Rear wheel hub of a 715 kg vehicle; it joins half shaft, wheel and brake disc. 200 a year, in wet and salt.

Datum: the wheel's seating face; distances inward, in mm.
- Wheel: 62 mm pilot bore, four M12 x 1.5 bolts on a 100 mm circle, reaching 21 deep.
- Shaft: 25 mm, shoulder at 44, washer seat at 3. Key 8 wide and 36 long with round ends, standing 3 above the shaft. An M20 nut, 30 across flats, with a 37 mm washer, is tightened from outside.
- Brake disc: 4 thick, bore 66.3, outer face at 24; four M6 screws from behind on an 84 mm circle, midway between the wheel bolts.
- Brake caliper: stands still outside a 126 mm circle about the axis, from 5 to 58.
- A press-in cap with a 52.04 mm spigot, 8 long, closes the outer end.
- Torque up to 200 N m; 5 kN upward at 12.

Nearly every surface is round about one axis, so the hub is turned, then broached and drilled. C45 is chosen for the key: 200 N m at a radius of 12.5 mm is 16 kN, and on 28 x 3 mm of flank that makes 190 MPa. Aluminium would leave little margin there.

The 25 H7 bore is 41 long, clamped between shaft shoulder and washer. The keyway is 8 wide and goes 3.3 deep, clear of the key's top.

The flange is 122 across, which leaves 5 mm outside the bolt threads, and 24 thick, so the bolts engage over all of their 21 mm. A 62 h8 pilot stands 12 proud and centres the wheel.

Inside it, a 51.96 mm counterbore passes washer and socket, and grips the cap by 0.08 mm. Behind the flange, a 66 mm barrel centres the disc; its M6 threads are 14 deep. Seats and threads are masked when the rest is zinc plated.

CAD program (CadQuery, mm):

```python
"""Drive hub. z runs outward along the axle; the wheel's seating face is at z = 84."""

import cadquery as cq

WHEEL_FACE, WHEEL_PCD, HUB_D, HUB_PILOT = 84, 100, 122, 62
WHEEL_BOLT = (12, 1.5)
HUB_IN, HUB_OUT, HUB_BARREL, ROTOR_AT = 40, 96, 66, 56
WHEEL_BEARING, BEARING_AT = (25, 52, 37), 44
ROTOR_T = 4
ROTOR_PCD = 84

NUT_AT = BEARING_AT + WHEEL_BEARING[2]
HUB_OUTSIDE = [(HUB_PILOT / 2 - 1, HUB_OUT), (HUB_PILOT / 2, HUB_OUT - 1), (HUB_PILOT / 2, WHEEL_FACE), (HUB_D / 2, WHEEL_FACE)]
HUB_BACK = [(HUB_BARREL / 2 - 1, HUB_IN), (HUB_BARREL / 2, HUB_IN + 1), (HUB_BARREL / 2, ROTOR_AT + ROTOR_T), (HUB_D / 2, ROTOR_AT + ROTOR_T)]
HUB_SEAT = (WHEEL_BEARING[1] - 0.04) / 2  # radius of the counterbore that grips the cap
DRIVE_HUB_BORE = [(HUB_SEAT + 0.5, HUB_OUT), (HUB_SEAT, HUB_OUT - 0.5), (HUB_SEAT, NUT_AT), (12.5, NUT_AT), (12.5, HUB_IN + 0.5), (13, HUB_IN)]
ROTOR_THREAD = 14


def hub(bore):
    body = (
        cq.Workplane("XZ")
        .polyline([*bore[::-1], *HUB_OUTSIDE, *HUB_BACK[::-1]])
        .close()
        .revolve(360, (0, 0), (0, 1))
    )
    back = cq.Workplane("XY", origin=(0, 0, ROTOR_AT))
    wheel_holes = back.polarArray(WHEEL_PCD / 2, 0, 360, 4).circle(WHEEL_BOLT[0] / 2).extrude(HUB_OUT - ROTOR_AT)
    rotor_holes = (
        cq.Workplane("XY", origin=(0, 0, ROTOR_AT))
        .polarArray(ROTOR_PCD / 2, 45, 360, 4)
        .circle(6 / 2)
        .extrude(ROTOR_T + ROTOR_THREAD)
    )
    return body.cut(wheel_holes).cut(rotor_holes)


DRIVE_KEY, KEYWAY_TOP = (8, 7, 36), 15.8

keyway = (
    cq.Workplane("XY", origin=(0, 0, HUB_IN))
    .box(KEYWAY_TOP, DRIVE_KEY[0], NUT_AT - HUB_IN, centered=(False, True, False))
)

result = hub(DRIVE_HUB_BORE).cut(keyway)
```
